Three cord-pull switches of a truck's bumper hang under a lid at its nose. This part shields them from the front and sides.

Datum: the middle of the front face of the box's back plate, at the lid's underside.

- Back plate: 490 wide, 52 high.
- Lid: reaches 255 to each side and 199 forward, its front corners cut off at about 40 degrees.
- One switch points straight ahead, its tip 177 forward. Two point 38 degrees outward, their tips 202 out and 126 forward.
- Their 2 mm cords leave 26 below the lid, drop slightly and swing a few millimetres. The outer two run 45 degrees outward.
- Two M8 socket screws in the back plate, 150 either side and 26 down, are tightened from the front before the switches go in.
- A sensor lead with a 14 mm grommet enters from the left, 59 forward.
- The switches must stay reachable from below. 200 a year.

One strip of 3 mm S235 goes round all three sides in four bends, so there are no corner seams to weld; only its edges join lid and back plate. It is 52 mm high and open below for reaching the switches.

The front stands 189 mm out, which leaves 9 mm between its inner face and the middle switch. The corner faces slope at 38 degrees, square to the outer switches. Front and sides stay 10 mm inside the lid's edge, which takes a knock first; the side corners reach it.

Each of the three front faces has a window of 48 x 28 mm. The outer cords cross their faces about 20 mm off the middle, so a small round hole would chafe them. Centred on their faces, the corner windows would leave these cords only 3 mm to the outer edge, too little for their swing. Both windows therefore sit 8 mm outward along their faces, which leaves 11 mm. Two 14 mm holes in the front let a long hex key through to the M8 screws, and a third in the left side takes the grommet. Laser cutting makes all the openings before bending.

The model, in CadQuery:

```python
"""Box wall, placed as on the truck: z is up, forward is -y and left, seen from the front, is -x. The brief's datum lies at (0, -1, 172)."""

import cadquery as cq

BOX_HALF = 255
BOX_FRONT = -200
BOX_Z = (120, 175)
BOX_T = 3
BOX_SEAT_Y = 4
BOX_BACK_T = 5
BOX_SCREW_X = 150
GROMMET_Y = -60
GROMMET_D = 14

BOX_MID = (BOX_Z[0] + BOX_Z[1] - BOX_T) / 2

side, front = BOX_HALF - 10, BOX_FRONT + 10
back = BOX_SEAT_Y - BOX_BACK_T
height = BOX_Z[1] - BOX_T - BOX_Z[0]
path = [(-side, back), (-side, front + 55), (-side + 70, front), (side - 70, front), (side, front + 55), (side, back)]

# the bent sheet, open at the back
base = cq.Workplane("XY", origin=(0, 0, BOX_Z[0]))
inside = (
    base.polyline([(-side, back + BOX_T), *path[1:-1], (side, back + BOX_T)])
    .close()
    .offset2D(-BOX_T)
    .extrude(height)
    .edges("|Z")
    .edges("not >Y")
    .fillet(BOX_T)
)
wall = (
    base.polyline(path)
    .close()
    .extrude(height)
    .edges("|Z")
    .edges("not >Y")
    .fillet(2 * BOX_T)
    .cut(inside)
)

window = cq.Workplane("XY").box(48, 28, 4 * BOX_T).edges("|Z").fillet(4)
for a, b, shift in zip(path[1:4], path[2:5], (-8, 0, 8)):  # a window for each cord; the outer two sit outward, where their cords cross
    face = cq.Plane(
        origin=((a[0] + b[0]) / 2, (a[1] + b[1]) / 2, BOX_MID),
        xDir=(b[0] - a[0], b[1] - a[1], 0),
        normal=(b[1] - a[1], a[0] - b[0], 0),
    )
    wall = wall.cut(cq.Workplane(obj=window.translate((shift, 0, 0)).val().moved(face.location)))

# the sensor's lead
wall = wall.cut(
    cq.Workplane("YZ", origin=(-side, GROMMET_Y, BOX_MID)).circle(GROMMET_D / 2).extrude(BOX_T)
)

# for the driver
wall = wall.cut(
    cq.Workplane("XZ", origin=(0, front, BOX_MID))
    .pushPoints([(-BOX_SCREW_X, 0), (BOX_SCREW_X, 0)])
    .circle(14 / 2)
    .extrude(-BOX_T)
)

result = wall
```
